- Link from shoulder to elbow of a six-axis glue arm; 60 a year, no dies.
- Datum: middle of the shoulder axis; x forward, y along the axis, z to the elbow axis at 350 mm.
- Shoulder: swings between faces at y = ±63. Gear hub, 96 across, ends at y = 51; its 95.5 mm motor reaches to y = −7 (brake and encoder, 68 across, to y = −30), clamped by twelve M5 and two 6 mm pins on an 86 circle. Opposite: bearing 95 × 10, from y = −60.5 inward.
- Elbow: 122 wide, needs 139 mm of free radius. Gear pilot 78, seat y = 76, eight M4 on 87. Support hub pilot 66, seat y = −76, four M4 on 76.
- Belt motor, 60 square, from y = 76 in to y = −49, at x −24, z 172, on the gear side; cables opposite.
- Swings −100° to +135° over a plinth 249 across, 141 below the axis.
- Peak torque: 430 N·m at the shoulder, 110 at the elbow.
- Width with covers: 242.
- Also screwed on: belt motor's plate, three M5; elbow stop, M10; front buffer, M6; cable guard, two M4; motor socket, two M3; two earth lugs, M5; each cover, six M4.

The link is a barrel at the shoulder that opens into a fork at the elbow, with room for a motor on one side and cables on the other. From solid it would start as a 40 kg billet. I cast it in A356 sand moulds round cores, with 1.5° of draft, and machine only seats and holes, nearly all from the two sides.

The barrel is 123 mm wide, 1.5 mm clear of each shoulder face. A web inside it, 10 mm thick under the motor, takes the motor's screws and pins.

The fork's floor lies at z = 211, the elbow's 139 mm below its axis, and slopes away forward. The cheeks' inner edges are eased round the plinth.

Each cheek has a 9.8 mm inner wall and an open pocket outside, closed by a cover. If the cable-side wall, some 110 mm deep, took the full 430 N·m alone, it would see 430,000 / (9.8 × 110² / 6) = 22 MPa.

The model, in CadQuery:

```python
"""Lower arm."""

import math
import cadquery as cq

PITCH = {2.5: 0.45, 3: 0.5, 4: 0.7, 5: 0.8, 6: 1, 8: 1.25, 10: 1.5, 12: 1.75, 16: 2}
CLEAR = {2.5: 2.9, 3: 3.4, 4: 4.5, 5: 5.5, 6: 6.6, 8: 9, 10: 11, 12: 13.5}
SHOULDER_HEIGHT = 399
LOWER_LENGTH = 350
DRAFT, WALL = 1.5, 7
GASKET = 1
BASE_R = 124
SHOULDER_LOW = 214
PLINTH_TOP = 258
LID_R = 60
J3_STOP = (58, 257)
FRONT_BUFFER_STUD = (6, 8)
FRONT_BUFFER_DOWN = 30
J2_CLEAR = 137  # the lower arm's cheeks clear the plinth up to this angle
LOWER_EARTHS = [(29, 258), (34, 272)]
ZERO_MARK = (2, 1)
NECK = 61.5
FORK_IN = 63
FORK_OUT = 97
CHEEK_OUT = 125
BARREL_R, ELBOW_R, ELBOW_SWEEP, CROTCH_X, CROTCH_RUN, CROTCH_DROP = 78, 66, 139, 13, 42, 100
FLARE_Z, FLARE_LEAN, FLARE_SLOPE, COVER_SLOPE = 110, 23, 31, 52  # where the lower arm widens from neck to fork
LOWER = [(0, 0, BARREL_R), (195, 150, -160), (0, LOWER_LENGTH, ELBOW_R), (325, 120, 400)]
LOWER_SCREWS = [(0, 406), (52, 322), (40, 240), (-56, 330), (-60, 240), (-63, 140)]
GEAR_40 = {"hub": 96, "reach": 37, "hub_bolts": {"circle": 86, "count": 12, "m": 5, "start": 15}}
GEAR_25 = {"flange": 96, "pilot": 78, "bolts": {"circle": 87, "count": 8, "m": 4, "start": 22.5}}
DRIVE_DOWELS = {"circle": 86, "count": 2, "m": 6, "start": 0}
B6815 = {"bore": 75, "outside": 95, "wide": 10}
BIG_MOTOR = {"long": 50, "shield": 8}
MOTOR_PLUG = {"pitch": 4.2, "socket": 24}
PLUG_POLES = (7, 2)
J2_SOCKET_AT = (-36, 228)
GUARD_SCREWS = (30, 150)
J3_HUB = {"pilot": 66, "bolts": {"circle": 76, "count": 4, "m": 4, "start": 45}}
J2_SEAT = 88
J3_SEAT = 76
WEB = 10
J2_WEB = J2_SEAT - GEAR_40["reach"] - BIG_MOTOR["long"] - BIG_MOTOR["shield"]
J3_MOTOR = (-24, 172)
J3_PLATE_SCREWS = [(-22, 44), (24, 44), (41, 14)]


def slope(degrees):
    return math.tan(math.radians(degrees))


def polar(r, degrees):
    return r * math.cos(math.radians(degrees)), r * math.sin(math.radians(degrees))


def around(bolts, centre=(0, 0)):
    r, count, start = bolts["circle"] / 2, bolts["count"], bolts["start"]
    return shifted([polar(r, start + 360 * k / count) for k in range(count)], centre)


def shifted(spots, by):
    return [(u + by[0], v + by[1]) for u, v in spots]


def on_x(x, spots):
    """Places on a face across x that looks forward, from (y, z)."""
    return cq.Workplane("YZ", origin=(x, 0, 0)).pushPoints(spots)


def on_y(y, way, spots=((0, 0),)):
    """Places on a face across y that looks this way, from (x, z)."""
    plane = cq.Plane(origin=(0, y, 0), xDir=(1, 0, 0), normal=(0, way, 0))
    return cq.Workplane(plane).pushPoints([(x, -way * z) for x, z in spots])


def band(y, circles, inset=0):
    """The outline at y that runs anticlockwise round circles (x, z, radius), like a belt round its pulleys."""
    rings = [(x, z, r - inset) for x, z, r in circles]
    touch = []
    for (ax, az, ra), (bx, bz, rb) in zip(rings, rings[1:] + rings[:1]):
        touch.append(math.atan2(bz - az, bx - ax) - math.acos((ra - rb) / math.hypot(bx - ax, bz - az)))
    outline = cq.Workplane("XZ", origin=(0, y, 0))
    for k, (x, z, r) in enumerate(rings):
        come, go = touch[k - 1], touch[k]
        turn = (go - come) % math.tau if r > 0 else -((come - go) % math.tau)
        first, middle, last = [(x + r * math.cos(a), z + r * math.sin(a)) for a in (come, come + turn / 2, go)]
        outline = outline.lineTo(*first) if k else outline.moveTo(*first)
        outline = outline.threePointArc(middle, last)
    return outline.close()


def spun(places, points):
    """A half section (radius, z) revolved about z, at each place."""
    tool = cq.Workplane("XZ").polyline(points).close().revolve(360, (0, 0), (0, 1)).val()
    return places.eachpoint(lambda place: tool.moved(place), True)


def block(x, y, z):
    """A box between two values of each of x, y and z."""
    return cq.Workplane().box(x[1] - x[0], y[1] - y[0], z[1] - z[0], centered=False).translate((x[0], y[0], z[0]))


def drilled(places, d, depth):
    return places.circle(d / 2).extrude(-depth)


def bored(places, d, depth, lead=0.5):
    """A seat, with its lead-in."""
    return spun(places, [(0, 0), (d / 2 + lead, 0), (d / 2, -lead), (d / 2, -depth), (0, -depth)])


def tapped(places, m, depth, run_on=2):
    """A blind thread; the tap drill runs on for so many pitches."""
    core, end = (m - PITCH[m]) / 2, depth + run_on * PITCH[m]
    return spun(places, [(0, 0), (m / 2, 0), (m / 2, -depth), (core, -depth), (core, -end), (0, -end - core * slope(20))])


def zero_mark(places):
    """A drilled spot; a pair of them lines up at an axis's zero."""
    d, deep = ZERO_MARK
    return spun(places, [(0, 1), (d / 2, 1), (d / 2, -deep), (0, -deep - d / 2 * slope(31))])


def seat_of(bearing):
    """The bore that an outer ring slides into, so that no force goes through the balls."""
    return bearing["outside"] + 0.02


def plug_section(plug):
    return [poles * plug["pitch"] + 1.2 for poles in PLUG_POLES]


def socket_screws(plug):
    return [(x, plug_section(plug)[0] / 2 + 4) for x in (-4, 4 - plug["socket"])]


def drafted(circles, half):
    """A link's outline drawn out to both sides of its parting, with draft."""
    lean = half * slope(DRAFT)
    wires = [band(y, circles, inset).val() for y, inset in ((-half, lean), (0, 0), (half, lean))]
    return cq.Workplane(obj=cq.Solid.makeLoft(wires, True))


def slab(circles, y0, y1, inset=0):
    return band(y0, circles, inset).extrude(y0 - y1)


LOWER_FLOOR = FORK_IN + WALL * 1.4
GUARD_AT = [polar(DRIVE_DOWELS["circle"] / 2, angle) for angle in GUARD_SCREWS]
J2_SOCKET_PLACE = cq.Plane(origin=(J2_SOCKET_AT[0], -LOWER_FLOOR, J2_SOCKET_AT[1]), xDir=(0, 0, -1), normal=(0, -1, 0))
J3_STOP_AT = shifted([polar(*J3_STOP)], (0, LOWER_LENGTH))
CROTCH_PLANE = cq.Plane(
    origin=(CROTCH_X, 0, LOWER_LENGTH - ELBOW_SWEEP),
    xDir=(CROTCH_RUN, 0, -CROTCH_DROP),
    normal=(CROTCH_DROP, 0, CROTCH_RUN),
)


def crown():
    """The plinth of the shoulder, domed up to its lid."""
    low, top, rim = SHOULDER_LOW, PLINTH_TOP, BASE_R + 0.5
    half = (
        cq.Sketch()
        .arc((rim + 1, top - 22), (95, top - 7), (LID_R + 1, top))
        .segment((0, top))
        .segment((0, low))
        .segment((rim, low))
        .close()
        .assemble()
        .vertices(">X")
        .fillet(12)
        .reset()
    )
    return cq.Workplane("XZ").placeSketch(half).revolve(360, (0, 0), (0, 1))


def flare(wall=0):
    """All within the lower arm's front outline: the neck, the slope, the fork and its covers."""
    neck, drop = NECK - wall, wall * slope(45 - FLARE_SLOPE / 2)
    fork = drop + (FORK_OUT + GASKET - neck) * slope(FLARE_SLOPE)
    right = [(neck, -250), (neck, drop), (FORK_OUT + GASKET, fork), (CHEEK_OUT, fork + (CHEEK_OUT - FORK_OUT - GASKET) * slope(COVER_SLOPE)), (CHEEK_OUT, 450)]
    return (
        cq.Workplane("YZ", origin=(-300, 0, 0))
        .polyline(right + [(-y, z) for y, z in right[::-1]])
        .close()
        .extrude(600)
        .edges("|X")
        .filter(lambda e: abs(abs(e.Center().y) - neck) < 0.01 and e.Center().z > -1)
        .fillet(14 + wall)
        .rotate((0, 0, 0), (0, 1, 0), -FLARE_LEAN)
        .translate((0, 0, FLARE_Z))
    )


def lower_blank():
    blank = drafted(LOWER, FORK_OUT).intersect(flare())
    outside = blank.faces().filter(lambda f: abs(f.normalAt().y) < 0.05).edges().vals()
    shoulders = blank.faces().filter(lambda f: abs(f.normalAt().y) > 0.05 and abs(f.Center().y) < FORK_OUT - 1)
    return shoulders.edges().filter(lambda e: any(e.isSame(o) for o in outside)).fillet(8)


def lower_gap(wall=0):
    """The room between the lower arm's cheeks, in which the elbow swings."""
    floor, nose = LOWER_LENGTH - ELBOW_SWEEP - wall, CROTCH_X - wall
    half = FORK_IN + wall * 1.4
    return (
        cq.Workplane("XZ", origin=(0, half, 0))
        .polyline([(-100, floor), (nose, floor), (nose + CROTCH_RUN, floor - CROTCH_DROP), (100, floor - CROTCH_DROP), (100, 440), (-100, 440)])
        .close()
        .extrude(2 * half)
        .edges(cq.selectors.NearestToPointSelector((nose, 0, floor)))
        .fillet(15 - wall)
    )


def lower_room():
    rim = WALL + FORK_OUT * slope(DRAFT) - 2
    elbow, (x, z) = [(0, LOWER_LENGTH)], J3_MOTOR
    room = (
        slab(LOWER, -FORK_OUT, FORK_OUT, rim)
        .intersect(flare(WALL))
        .cut(lower_gap(WALL))
        .cut(block((-100, 100), (FORK_IN + 2, LOWER_FLOOR), (60, 260)))  # shelf of the J3 motor
        .cut(block((x - 40, x + 50), (FORK_IN + 4, J3_SEAT), (z + 5, z + 54)))
        .union(slab([(x + 24, z - 25, 8), (x + 14, z + 15, 18), (x - 24, z + 25, 8), (x - 24, z - 25, 8)], FORK_IN - 5, FORK_OUT))
        .union(block((x - 32, x + 32), (FORK_IN + 2, FORK_OUT), (z - 33, z + 33)))
        .cut(drilled(on_y(J2_WEB - 2, 1), 2 * BARREL_R, WEB - 4))  # web of the J2 motor
        .cut(drilled(on_y(J2_WEB, 1), 94, WEB))
        .union(drilled(on_y(J2_WEB + 2, 1), 72, 2 * WEB))
    )
    for way, barrel, bore in ((1, GEAR_40["hub"], GEAR_25["pilot"]), (-1, B6815["outside"], J3_HUB["pilot"])):
        room = (
            room.cut(drilled(on_y(way * (NECK - 3.5), way), 112, 8))
            .union(drilled(on_y(way * (NECK + 1), way), barrel - 6, 16))
            .cut(drilled(on_y(way * J3_SEAT, way, elbow), GEAR_25["flange"] + 2, 8))
            .union(drilled(on_y(way * (J3_SEAT + 1), way, elbow), bore - 6, 20))
            .cut(drilled(on_y(way * FORK_OUT, way, LOWER_SCREWS), 13, 26))
        )
    return room


def lower_casting():
    plinth = crown().translate((0, 0, -SHOULDER_HEIGHT)).rotate((0, 0, 0), (0, 1, 0), -J2_CLEAR)
    return (
        lower_blank()
        .cut(lower_gap())
        .cut(plinth)  # eases the cheeks' inner edges round the plinth
        .cut(lower_room())
    )


elbow = (0, LOWER_LENGTH)
arm = (
    lower_casting()
    .cut(bored(on_y(NECK, 1), GEAR_40["hub"], 14))
    .cut(bored(on_y(-NECK, -1), seat_of(B6815), 14))
    .cut(drilled(on_y(J2_WEB, 1, around(GEAR_40["hub_bolts"])), CLEAR[5], WEB))
    .cut(drilled(on_y(J2_WEB, 1, around(DRIVE_DOWELS)), DRIVE_DOWELS["m"], WEB))
    .cut(bored(on_y(J3_SEAT, 1, [elbow]), GEAR_25["pilot"], 16))
    .cut(drilled(on_y(J3_SEAT, 1, around(GEAR_25["bolts"], elbow)), 4, 14))
    .cut(bored(on_y(-J3_SEAT, -1, [elbow]), J3_HUB["pilot"], 16))
    .cut(drilled(on_y(-J3_SEAT, -1, around(J3_HUB["bolts"], elbow)), 4, 14))
    .cut(tapped(on_y(J3_SEAT, 1, shifted(J3_PLATE_SCREWS, J3_MOTOR)), 5, 8))
    .cut(drilled(on_y(LOWER_FLOOR, 1, J3_STOP_AT), 10, 12))
    .cut(drilled(cq.Workplane(CROTCH_PLANE).pushPoints([(FRONT_BUFFER_DOWN, 0)]), FRONT_BUFFER_STUD[0], WEB))
    .cut(drilled(on_y(-LOWER_FLOOR, -1, LOWER_EARTHS), 5, 12))
    .cut(tapped(cq.Workplane(J2_SOCKET_PLACE).pushPoints(socket_screws(MOTOR_PLUG)), 3, 7))
    .cut(drilled(on_y(J2_WEB, 1, GUARD_AT), 4, WEB))
)
for way in (1, -1):
    arm = arm.cut(tapped(on_y(way * FORK_OUT, way, LOWER_SCREWS), 4, 11))
arm = arm.cut(zero_mark(on_x(BARREL_R - 50 * slope(DRAFT), [(-50, 0)])))
arm = arm.cut(zero_mark(on_x(ELBOW_R - 70 * slope(DRAFT), [(-70, LOWER_LENGTH)])))

result = arm
```
